This bed of a horizontal linear axis joins the machine to two steel ball tracks, each 489 x 10 x 5 mm, on which a carriage brings 300 N of weight and 220 N m of pitching moment. Measured from the machine bed, the centreline and the free end, the track faces stand 23.7 mm out, centred 16 mm up, with the carriage passing between them down to 7.5 mm; bolts (M6 from below or M5 from above) sit 35 mm out at 70 to 470 mm in steps of 100, two 5 mm dowels lie in the near row at 120 and 420 mm, and a shoulder 8 mm high stands 41 mm out on that side. End plates, each on two 4 mm dowels 35 mm out and 17.5 mm up, close it at 0 mm (by four M4 screws 35.5 mm out, 5.5 and 30 mm up) and at 490 mm (by four M5 screws 34.5 mm out, 6.5 and 29 mm up) and set the screw bearings, 2 mm side covers stand 26 mm out and 35 mm up, and each of the 1,000 a year may weigh 2.5 kg.

The section is the same all along, so at 1,000 a year I extrude it in 6061-T6 and mill only the faces that locate something. About 1,400 mm² over 490 mm weighs 1.9 kg; steel would weigh 5.4 kg.

The channel is 49 mm wide with its floor 7 mm up, 0.5 mm under the carriage. Each wall has a seat 10 mm high that takes its track sideways. Lips 0.7 mm deep are then rolled over the track, so no screws weaken it. The wall behind the seat is 11.8 mm thick and leaves 3.7 mm between the seat and the 5.2 mm bolt bores, or 3.3 mm beside their M6 threads, which reach 15 mm up from below.

A band 11 mm high along the foot stands 0.5 mm proud, so only it meets the shoulder. Small kerbs back the feet of the side covers. The end dowel holes are drilled and reamed in a jig from foot and band, to 0.05 mm, because they place the screw bearings.

The model, in FreeCAD:

```python
"""Base."""

import FreeCAD as App
import Part
from FreeCAD import Vector
from math import radians, tan

PITCH = {3: 0.5, 4: 0.7, 5: 0.8, 6: 1}
TAP_DRILL = {3: 2.5, 4: 3.3, 5: 4.2, 6: 5.1}
DRILL_POINT = 140
TAP_RUNOUT = 3  # pitches drilled beyond a blind thread
REAM_STOCK, REAM_RUNOUT = 0.2, 1
LEAD_IN = 0.5
BASE_L, WIDTH, BASE_H = 490, 82, 35
FLOOR_T, CHANNEL_Y, CHANNEL_R = 7, 24.5, 2
DATUM_H, DATUM_STEP = 11, 0.5
SIDE_LINE_Z, FOOT_LINE_Z, LINE_DEPTH = 23, 5, 0.4
KERB_Y, KERB_Z = 25.8, 37  # backs the foot of the side cover
MOUNT_X0, MOUNT_PITCH, MOUNT_COUNT, MOUNT_Y = 70, 100, 5, 35
MOUNT_HOLES = [(MOUNT_X0 + i * MOUNT_PITCH, s * MOUNT_Y) for s in (-1, 1) for i in range(MOUNT_COUNT)]
MOUNT_BORE, MOUNT_THREAD = 5.2, 15  # M6 from below; an ISO 4762 M5 passes the side cover from above
LOCATOR_D, LOCATOR_DEPTH = 5, 8  # H7, for ISO 2338 dowels
BASE_LOCATORS = [(120, -MOUNT_Y), (420, -MOUNT_Y)]
END_SCREWS = [(s * 35.5, z) for s in (-1, 1) for z in (5.5, 30)]
PLATE_SCREWS = [(s * 34.5, z) for s in (-1, 1) for z in (6.5, 29)]
BASE_THREAD = 12
DOWELS = [(s * 35, 17.5) for s in (-1, 1)]
DOWEL_D, DOWEL_L, DOWEL_PRESS = 4, 10, 0.02
BALL_Y = 23
BALL_Z = 16
RACE_GAP = 0.7  # ball centre to the faces of track and slider
TRACK_T = 5
TRACK_H = 10
TRACK_BEVEL = 30
SEAT_LIP = 0.7  # each lip is extruded as a bead on the wall, and rolled down over the track
TRACK_Y = BALL_Y + RACE_GAP


def on_x(x, way, points):
    """Places (y, z) on a face at x that looks along way * x."""
    return [App.Placement(Vector(x, y, z), App.Rotation(Vector(0, 1, 0), 90 * way)) for y, z in points]


def on_z(z, way, points):
    """Places (x, y) on a face at z that looks along way * z."""
    return [App.Placement(Vector(x, y, z), App.Rotation(Vector(1, 0, 0), 90 - 90 * way)) for x, y in points]


def mirrored(half):
    """A whole outline from its right half."""
    return [*half, *((-u, v) for u, v in reversed(half))]


def point_length(d):
    return d / 2 / tan(radians(DRILL_POINT / 2))


def drilled(d, depth):
    point = point_length(d)
    bore = Part.makeCylinder(d / 2, depth, Vector(0, 0, -depth))
    tip = Part.makeCone(0, d / 2, point, Vector(0, 0, -depth - point))
    return bore.fuse(tip).removeSplitter()


def stepped(d, depth, core, core_depth):
    bore = Part.makeCylinder(d / 2, depth, Vector(0, 0, -depth))
    return bore.fuse(drilled(core, core_depth)).removeSplitter()


def tapped(d, depth):
    return stepped(d, depth, TAP_DRILL[d], depth + TAP_RUNOUT * PITCH[d])


def reamed(d, depth):
    return stepped(d, depth, d - REAM_STOCK, depth + REAM_RUNOUT)


def cut(piece, form, places):
    """Sinks a hole form into the piece, at each place."""
    return piece.cut([form.transformed(place.toMatrix()) for place in places])


def base_outline():
    """Corners (y, z) of the base extrusion."""
    foot, side = WIDTH / 2, WIDTH / 2 - DATUM_STEP
    half, lip = TRACK_H / 2, SEAT_LIP * tan(radians(TRACK_BEVEL))
    seat = [(CHANNEL_Y, half - lip), (CHANNEL_Y + SEAT_LIP, half), (TRACK_Y + TRACK_T, half)]

    def line(y, z):
        return [(y, z - LINE_DEPTH), (y - LINE_DEPTH, z), (y, z + LINE_DEPTH)]

    return mirrored([
        (foot - LEAD_IN, 0), (foot, LEAD_IN), *line(foot, FOOT_LINE_Z), (foot, DATUM_H), (side, DATUM_H + DATUM_STEP),
        *line(side, SIDE_LINE_Z), (side, BASE_H - LEAD_IN), (side - LEAD_IN, BASE_H),
        (KERB_Y, BASE_H), (KERB_Y, KERB_Z), (CHANNEL_Y, KERB_Z),
        *((y, BALL_Z + h) for y, h in seat), *((y, BALL_Z - h) for y, h in reversed(seat)),
        (CHANNEL_Y, FLOOR_T + CHANNEL_R), (CHANNEL_Y - CHANNEL_R, FLOOR_T)])


corners = [Vector(0, y, z) for y, z in base_outline()]
part = Part.Face(Part.makePolygon(corners + corners[:1])).extrude(Vector(BASE_L, 0, 0))
part = cut(part, stepped(6, MOUNT_THREAD, MOUNT_BORE, BASE_H), on_z(0, -1, MOUNT_HOLES))
part = cut(part, reamed(LOCATOR_D, LOCATOR_DEPTH), on_z(0, -1, BASE_LOCATORS))
part = cut(part, tapped(4, BASE_THREAD), on_x(0, -1, END_SCREWS))
part = cut(part, tapped(5, BASE_THREAD), on_x(BASE_L, 1, PLATE_SCREWS))
part = cut(part, drilled(DOWEL_D - DOWEL_PRESS, DOWEL_L / 2 + REAM_RUNOUT),
           on_x(BASE_L, 1, DOWELS) + on_x(0, -1, DOWELS))

result = part
Part.show(result)
```
